On each end of a reducer's crank, something must stop the caged needles from wandering off their eccentric into the next bearing. Positions in mm from the crank's axis.
- Journal: 15.01 across, with a 0.5 fillet where it meets the eccentric's end face.
- Eccentric: 26 across, its centre 1.3 off the axis. The needle cage round it spans radius 14.5 to 17.25 from that centre.
- A taper bearing's cone, 15 bore, is pressed up against the part and must stand square. The space between cone and eccentric is 1.
- At either end the part turns just inside the mouth of a fixed 35 bore, which has a 1.5 chamfer at 45 degrees.
- 600 rpm, oil or grease; the needle cage rubs lightly on it.
- Six in each reducer, 18,000 a year.

A plain flat ring does this job, clamped between cone and eccentric so that it turns with the crank. The cone stands on it, so its faces must be parallel. I stamp it from hardened spring steel strip and grind it to 1 mm. The hard surface also resists the rubbing of the needle cage.

The hole is 16.2 mm. The journal's fillet ends at 16.01, so a washer that is centred before the cone is pressed on lies flat on the eccentric's face and doesn't ride up on the radius.

The outside has two limits. On the eccentric's far side the cage's inner edge moves out to 14.5 + 1.3 = 15.8 mm from the axis, and the washer must still reach past it. The bore's chamfered mouth narrows to 18 mm beside the washer. An outside of 33 mm, or 16.5 in radius, overlaps the cage by 0.7 mm there and clears the bore by 1.5 mm.

CAD program (CadQuery, mm):

```python
"""Thrust washer."""

import cadquery as cq

WASHER_OD, WASHER_ID, WASHER_T = 33, 16.2, 1  # its hole clears the journal's fillet

result = (
    cq.Workplane("XY")
    .circle(WASHER_OD / 2)
    .circle(WASHER_ID / 2)
    .extrude(WASHER_T)
)
```
